- Needed: 400 a year, one for each robot of 210 kg payload. It joins the elbow drive to the forearm and holds the wrist's gears.
- Datum: the elbow axis, y. The forearm's axis runs along x, 225 mm above it.
- Elbow drive: 284 mm body, flange on the face y = 112, sixteen M12 on a 304 mm circle. It enters from +y.
- Its motor: face y = -25, pilot 114.3 mm, four M12 on a 200 mm circle.
- Forearm: face x = 430, spigot 200 mm, twelve M10 on a 250 mm circle.
- Gears on the forearm's axis reach back to x = -68, with three pinions 90 mm from that axis, at 30, 128 and 223 degrees from y toward z. Their 110 mm bearing sits at x = 4 to 17. A plate with the wrist motors closes the rear at x = -70.
- Loads: 5.4 kN m held, 13.6 kN m peak; 85 kN from an end stop, 180 mm from the elbow axis, 13 degrees above x at y = 138.
- The shoulder carries this part 1,075 mm out, so mass counts.
- The gears run in grease, and so does the elbow drive, in a room of its own.
- The lower arm's head turns beyond y = 156. Its stop block sweeps 166 to 192 mm from the elbow axis, down to y = 125.
- Also carried: the user's equipment, on a pad at z = 400 with two M10; five M10 bosses at y = -134, the front two for the bracket of the tool's air and signal outlets; the elbow motor's hood, on two M6; and the cable harness, on one M6 and one M8.

Every kilogram here costs the shoulder 10.5 N m, so I choose aluminium A356, sand-cast and brought to T6 for its many threads and the stop lug. Three cores make the gear case, the drive's hub and the hollow nose toward the forearm.

The drive sits in a bore 48 mm deep, which centres it. Its flange, clamped to the face by the sixteen M12, keeps it square under the arm's moment. The motor's pilot is bored on the same axis from the other side. In front, a 10 mm deep recess centres the forearm.

The gear case has 14 mm walls and is open at the rear, so gears and shafts go in from behind. Seven M8 threads and two dowels hold the motor plate, and the dowels keep the 90 mm gear centres. The bearing has its own shoulder, with a seal beyond it to keep the grease in.

A lug beside the drive carries a crush buffer on each flank. The price of all this is milling from four sides.

The model, in CadQuery:

```python
"""Elbow housing."""

import math
import cadquery as cq

PX, NX, PY, NY, PZ, NZ = (1, 0, 0), (-1, 0, 0), (0, 1, 0), (0, -1, 0), (0, 0, 1), (0, 0, -1)
PITCH = {6: 1, 8: 1.25, 10: 1.5, 12: 1.75}  # ISO 261 coarse
STOCK, DRAFT = 3, 1.5  # on castings
PRESS = 0.02
LEAD_IN = 0.5


def facing(way, at=(0, 0, 0)):
    """The plane through at that looks along way; its x is the next axis (X: Y, Y: Z, Z: X)."""
    way = cq.Vector(way).normalized()
    side = cq.Vector((PY, PZ, PX)[max(range(3), key=lambda k: round(abs(way.toTuple()[k]), 6))])
    return cq.Plane(at, side - way * side.dot(way), way)


def polar(radius, angle):
    return radius * math.cos(math.radians(angle)), radius * math.sin(math.radians(angle))


def turned(v, angle):
    """v, turned about the y axis."""
    c, s = polar(1, angle)
    return v[0] * c + v[2] * s, v[1], v[2] * c - v[0] * s


def spaced(count):
    return tuple(180 / count + 360 * k / count for k in range(count))


def circle(way, at, radius, angles):
    return [facing(way, at).toWorldCoords(polar(radius, a)) for a in angles]


def winding(points):
    """1 if the points run counter-clockwise, else -1."""
    return 1 if sum(a.cross(b).z for a, b in zip(points, points[1:] + points[:1])) > 0 else -1


def inset(corners, wall):
    """The corners of an outline that lies wall further in."""
    points = [cq.Vector(c) for c in corners]
    up = cq.Vector(0, 0, winding(points))
    normals = [up.cross(b - a).normalized() for a, b in zip(points, points[1:] + points[:1])]
    return [(p + (a + b) * (wall / (1 + a.dot(b)))).toTuple()[:2] for p, a, b in zip(points, normals[-1:] + normals, normals)]


def place(way, level, u, v):
    """The point at level on the axis of way; u and v are the other two of x, y, z in turn."""
    return cq.Vector(*((level, u, v) if way[0] else (u, level, v) if way[1] else (u, v, level)))


def slab(way, level, corners, height, radius, draft=0, edge=0):
    """An outline raised along way, with its far edge rounded."""
    plane = facing(way, place(way, level, 0, 0))
    points = [plane.toLocalCoords(place(way, level, *c)) for c in corners]
    points = points[::winding(points)]
    sketch = cq.Sketch().polygon([*points, points[0]]).vertices().fillet(radius)
    part = cq.Workplane("XY").placeSketch(sketch).extrude(height, taper=draft)
    if edge:
        part = part.faces(">Z").edges().fillet(edge)
    return cq.Workplane(obj=part.val().moved(cq.Location(plane)))


def spun(profile, way=PZ, at=(0, 0, 0)):
    """A profile of (radius, height) revolved about way."""
    plane = facing(way, at)
    return (
        cq.Workplane(cq.Plane(at, plane.xDir, plane.yDir * -1))
        .polyline(profile)
        .close()
        .revolve(360, (0, 0, 0), (0, 1, 0))
    )


def rod(way, at, d, height, draft=0):
    return spun([(0, 0), (d / 2, 0), (d / 2 - height * math.tan(math.radians(draft)), height), (0, height)], way, at)


class Holes:
    """Like holes in one face. way points out of the face; kind: tapped or reamed."""

    def __init__(self, way, points, d, depth, kind="tapped", through=False, above=0):
        self.way, self.points, self.d, self.depth = way, points, d, depth
        self.kind, self.through, self.above = kind, through, above

    def lifted(self, height):
        return [cq.Vector(p) + cq.Vector(self.way) * height for p in self.points]

    def profile(self):
        r, depth = self.d / 2, self.depth
        if self.through:
            return [(0, -depth), (r, -depth), (r, self.above), (0, self.above)]
        core, past, point = (r - 0.1, 1, 31) if self.kind == "reamed" else (r - PITCH[self.d] / 2, 2 * PITCH[self.d], 20)
        return [(0, self.above), (r, self.above), (r, -depth), (core, -depth), (core, -depth - past),
                (0, -depth - past - core * math.tan(math.radians(point)))]

    def tools(self):
        """What the tool takes away at each hole."""
        return [spun(self.profile(), self.way, p) for p in self.points]


def seat(way, at, d, height, fit=False):
    """A round machined face or bore: at is the middle of its floor. A fit is H7, with a lead-in at its mouth."""
    r = d / 2
    mouth = [(r, height - LEAD_IN), (r + LEAD_IN, height)] if fit else [(r, height)]
    return spun([(0, 0), (r, 0), *mouth, (0, height)], way, at)


def bearing_seat(way, at, d, height):
    """N6, which grips a bearing of the catalogue's size."""
    return seat(way, at, d - PRESS, height, True)


def zero_mark(way, at):
    """Each axis has one on both of its links. A two-pin gauge enters them at zero, where the encoder is mastered"""
    return Holes(way, [at], 6, 8, "reamed", above=1)


ELBOW_OFFSET = 225


def axis_4(x):
    return x, 0, ELBOW_OFFSET


MOTOR_PILOT, MOTOR_CIRCLE, MOTOR_SCREW = 114.3, 200, 12
# A two-stage cycloidal reducer. The case's flange begins at nose behind its output face
REDUCER_OUTSIDE, REDUCER_CASE, REDUCER_LENGTH, REDUCER_NOSE, REDUCER_FLANGE = 325, 284, 148, 57, 26
CASE_THREAD, CASE_RADIUS, CASE_COUNT = 12, 152, 16
TOOTH_MODULE, END_TEETH, WHEEL_TEETH = 2, 36, 54

HEAD_INNER = 156
ELBOW_R = 172
CASE_3, MOTOR_3_FACE, MARK_3 = 112, -25, turned(NX, -22.5)
CARRIER_3 = CASE_3 + REDUCER_FLANGE + REDUCER_NOSE
BACK_3 = CARRIER_3 - REDUCER_LENGTH
SEAT_3 = BACK_3 + 17  # the floor of the reducer's seat in the elbow housing
ELBOW_LUG, ELBOW_LUG_Y, ELBOW_LUG_SPAN = 77, (60, HEAD_INNER - 3), (-24, 50)  # its angle, its foot and top, how far it reaches inward and outward of the buffers
ELBOW_BUFFER_R = 180
ELBOW_BUFFER_Y = 138
ELBOW_BUFFER_ANGLE = 16.5
ELBOW_BUFFER_HEIGHT = 36
ELBOW_BUFFER_SEATS = [
    cq.Plane(*[turned(v, ELBOW_LUG + s * ELBOW_BUFFER_ANGLE)
               for v in ((-s * ELBOW_BUFFER_HEIGHT, ELBOW_BUFFER_Y, ELBOW_BUFFER_R), PZ, (s, math.tan(math.radians(DRAFT)), 0))])
    for s in (-1, 1)]
ELBOW_BUFFER_HOLES = [Holes(plane.zDir, [plane.origin], 6, 11) for plane in ELBOW_BUFFER_SEATS]
GEAR_FACE, PLATE_THICK, NOSE, NOSE_R, HOUSING_WALL = -70, 18, 430, 138, 14
MOTOR_FACE = GEAR_FACE - PLATE_THICK
HOUSING_ROWS = [(10, 60, 362, -128, 110, 60), (115, -40, 362, -124, 110, 80), (220, -10, 356, -122, 116, 96),
                (325, 52, 350, -120, 120, 108), (NOSE - 12, 102, 348, -121, 121, 114)]  # x, belly, top, right, left, edge radius
HOUSING_ROOM = [(26, 62, 348, -113, 96, 48), (122, -24, 348, -110, 96, 66), (220, 6, 342, -108, 102, 82),
                (320, 68, 336, -105, 105, 93), (NOSE - 14, 128, 322, -96, 96, 90)]
MOTOR_3_BAY = [(-200, -200), (-200, 101), (98, 101), (168, 20), (168, -200)]  # x, z
GEAR_CASE = [(0, 101), (50, 164), (142, 200), (142, 324), (100, 366), (0, 369), (-130, 365), (-136, 105)]  # y, z
GEAR_CASE_FACE = [(2, 99), (51, 162), (146, 196), (146, 372), (-140, 372), (-140, 99)]
WRIST_MOTOR_ANGLE = (30, 128, 223)  # round the forearm's axis
WRIST_MOTOR = circle(PX, axis_4(MOTOR_FACE), TOOTH_MODULE * (END_TEETH + WHEEL_TEETH) / 2, WRIST_MOTOR_ANGLE)
PLATE_SCREWS = Holes(NX, [(GEAR_FACE, y, z) for y, z in ((108, 205), (105, 338), (16, 352), (-118, 328), (-121, 232), (-122, 131), (5, 135))], 8, 18)
PLATE_DOWELS = Holes(NX, [(GEAR_FACE, y, z) for y, z in ((50, 346), (-123, 196))], 8, 12, "reamed")
FOREARM_SCREWS = Holes(PX, circle(PX, axis_4(NOSE), 125, spaced(12)), 10, 24)
CASE_3_SCREWS = Holes(PY, circle(PY, (0, CASE_3, 0), CASE_RADIUS, spaced(CASE_COUNT)), CASE_THREAD, 27)
MOTOR_3_SCREWS = Holes(NY, circle(NY, (0, MOTOR_3_FACE, 0), MOTOR_CIRCLE / 2, spaced(4)), MOTOR_SCREW, 22)
HOOD_3_SCREWS = Holes(NY, [(147, MOTOR_3_FACE, 0), (0, MOTOR_3_FACE, -114)], 6, 14)
SLANT = (0, *polar(1, -25))  # so placed, the harness clears the lower arm at both ends of axis 3
NOSE_CLIP = Holes(SLANT, [cq.Vector(axis_4(372)) + cq.Vector(SLANT) * 142], 6, 14)
BELLY_POST = Holes(NZ, [(0, 0, -128)], 8, 17)
PAD_TOP = 400
PAD = [(250, 320), (268, PAD_TOP), (352, PAD_TOP), (370, 320)]  # x, z: the pad for the user's equipment
PAD_HOLES = Holes(PZ, [(x, 22, PAD_TOP) for x in (296, 324)], 10, 16)
SIDE_BOSSES = Holes(NY, [(x, -134, z) for x, z in ((88, 274), (134, 116), (150, 197), (235, ELBOW_OFFSET), (305, ELBOW_OFFSET))], 10, 16)
REAR_BEARING, REAR_SEAL = 4, 25
REAR_KEEPERS = Holes(NX, circle(PX, axis_4(REAR_BEARING), 62, (100, 200, 340)), 6, 12)  # their washers hold the rear bearing against its shoulder
HOUSING_NIPPLES = [Holes(PZ, [(-35, -55, 374)], 8, 21, through=True), Holes(NX, [(-124, 0, 0)], 8, 14)]
HUB_DRAIN = turned(NZ, 20)
HOUSING_DRAINS = [Holes(HUB_DRAIN, [cq.Vector(HUB_DRAIN) * 124], 8, 14), Holes(PY, [(-35, 142, 232)], 8, HOUSING_WALL, through=True)]
WASHER_ROOMS = [seat(NX, (5, p.y, p.z), 46, 5) for p in WRIST_MOTOR]  # milled 4 clear of each pinion's end washer, and 3 round it
HOUSING_CUTS = [
    seat(PY, (0, CASE_3, 0), REDUCER_OUTSIDE + 5, 42), seat(PY, (0, SEAT_3, 0), REDUCER_CASE, CASE_3 - SEAT_3, True),
    seat(NY, (0, MOTOR_3_FACE, 0), 146, 5), *[seat(NY, p, d, 5) for h, d in ((MOTOR_3_SCREWS, 36), (HOOD_3_SCREWS, 26)) for p in h.points],
    seat(NY, (0, MOTOR_3_FACE + 7, 0), MOTOR_PILOT, 7, True),
    slab(NX, GEAR_FACE, GEAR_CASE_FACE, STOCK + 1, 10),
    bearing_seat(NX, axis_4(REAR_BEARING + 13), 110, 15), seat(NX, axis_4(REAR_SEAL - 1), 100, 7), seat(NX, axis_4(REAR_SEAL + 10), 85, 11, True),
    *[seat(NX, p, 21, 3) for p in REAR_KEEPERS.points], *WASHER_ROOMS,
    seat(PX, axis_4(NOSE), 2 * NOSE_R + 8, 6), seat(PX, axis_4(NOSE - 10), 200, 10, True)]
HOUSING_HOLES = [
    CASE_3_SCREWS, MOTOR_3_SCREWS, HOOD_3_SCREWS, PLATE_SCREWS, PLATE_DOWELS, REAR_KEEPERS, FOREARM_SCREWS,
    PAD_HOLES, SIDE_BOSSES, zero_mark(MARK_3, cq.Vector(0, 86, 0) + cq.Vector(MARK_3) * (ELBOW_R - 1)), NOSE_CLIP, BELLY_POST, *HOUSING_NIPPLES, *HOUSING_DRAINS,
    *ELBOW_BUFFER_HOLES, *[Holes(port.way, port.points, 6, 62, through=True) for port in (HOUSING_NIPPLES[1], HOUSING_DRAINS[0])]]


def section(level, low, high, y0, y1, radius):
    """A link's section from low to high and y0 to y1, with round edges and draft to both sides of the parting."""
    a, b = (abs(y) * math.tan(math.radians(DRAFT)) for y in (y0, y1))
    corners = [(0, low), (y0, low + a), (y0, high - a), (0, high), (y1, high - b), (y1, low + b)]
    sketch = cq.Sketch().polygon([*corners, corners[0]]).vertices("<X or >X").fillet(radius)
    return sketch.reset().wires().val().moved(cq.Location(facing(PX, (level, 0, 0))))


def lofted(rows):
    return cq.Workplane(obj=cq.Solid.makeLoft([section(*row) for row in rows]))


def elbow_lug():
    """Its outline at the foot: each flank is a buffer's seat."""
    down = (ELBOW_LUG_Y[0] - ELBOW_BUFFER_Y) / math.cos(math.radians(DRAFT))
    points = [plane.toWorldCoords((out, -s * down)) for s, plane in zip((-1, 1), ELBOW_BUFFER_SEATS) for out in ELBOW_LUG_SPAN[::s]]
    return [(p.x, p.z) for p in points]


def elbow_housing_outside():
    body = (
        lofted(HOUSING_ROWS)
        .union(spun([(0, -22), (117, -22), (118, 0), (118, 20), (ELBOW_R, 58), (ELBOW_R - 2, CASE_3 + STOCK), (0, CASE_3 + STOCK)], PY))
        .cut(slab(NY, -22, MOTOR_3_BAY, 130, 30, -DRAFT))
        .union(slab(PX, GEAR_FACE - STOCK, GEAR_CASE, 112, 20, edge=14))
        .union(spun([(0, NOSE - 42), (116, NOSE - 42), (NOSE_R, NOSE - 30), (NOSE_R, NOSE + STOCK), (0, NOSE + STOCK)], PX, axis_4(0)))
        .union(rod(NY, (0, -21, 0), 140, 7, 5))
        .union(slab(PY, 0, PAD, 44, 22, DRAFT, 8))
        .union(slab(PY, ELBOW_LUG_Y[0], elbow_lug(), ELBOW_LUG_Y[1] - ELBOW_LUG_Y[0], 6, DRAFT))
    )
    for p in SIDE_BOSSES.lifted(-20):
        body = body.union(rod(NY, p, 44, 20, 20))
    for h, depth in zip([NOSE_CLIP, BELLY_POST, *HOUSING_NIPPLES, HOUSING_DRAINS[0]], (24, 13, 9, 9, 9)):
        body = body.union(rod(h.way, h.lifted(-depth)[0], 26 + depth * 0.7, depth, 20))
    for holes, d in ((MOTOR_3_SCREWS, 33), (HOOD_3_SCREWS, 24)):
        for p in holes.lifted(MOTOR_3_FACE):
            body = body.union(rod(NY, p, d, STOCK - MOTOR_3_FACE, DRAFT))
    return body


def gear_room():
    plane = cq.Workplane("YZ", origin=(GEAR_FACE - 20, 0, 0))
    screws = plane.pushPoints([p[1:] for p in PLATE_SCREWS.points + PLATE_DOWELS.points]).circle(13).extrude(92)
    pinions = plane.pushPoints([(p.y, p.z) for p in WRIST_MOTOR]).circle(TOOTH_MODULE * (END_TEETH + 2) / 2 + 5).extrude(92)
    return plane.polyline(inset(GEAR_CASE, HOUSING_WALL)).close().extrude(92).cut(screws).union(pinions)


def elbow_housing_room():
    room = (
        lofted(HOUSING_ROOM)
        .cut(spun([(0, -40), (114, -40), (114, 19), (146, BACK_3), (168, 70), (168, 130), (0, 130)], PY))
        .cut(slab(NY, -4, inset(MOTOR_3_BAY, -HOUSING_WALL), 150, 40))
        .cut(rod(PX, axis_4(20), 150, 20, 45))
        .cut(slab(PY, 80, inset(elbow_lug(), -4), 40, 8))
    )
    for p in SIDE_BOSSES.points:
        room = room.cut(rod(PY, p, 44, 34, 10))
    room = (
        room.union(rod(PX, axis_4(NOSE - 20), 194, 40))
        .union(spun([(0, 0), (47, 0), (47, 20), (37, 22), (37, 44), (0, 44)], PX, axis_4(0)))
        .union(gear_room())
    )
    for p in WRIST_MOTOR:
        room = room.union(rod(PX, (0, p.y, p.z), 30, 14, 10))
    return room.union(spun([(0, -40), (54, -40), (54, -14), (92, 20), (127, BACK_3 - 2), (130, SEAT_3 + STOCK), (139, SEAT_3 + STOCK), (139, 130), (0, 130)], PY))


tools = HOUSING_CUTS + [tool for holes in HOUSING_HOLES for tool in holes.tools()]
housing = (
    elbow_housing_outside()
    .cut(elbow_housing_room())
    .cut(cq.Workplane("XY").newObject([tool.val() for tool in tools]))
)

result = housing
```
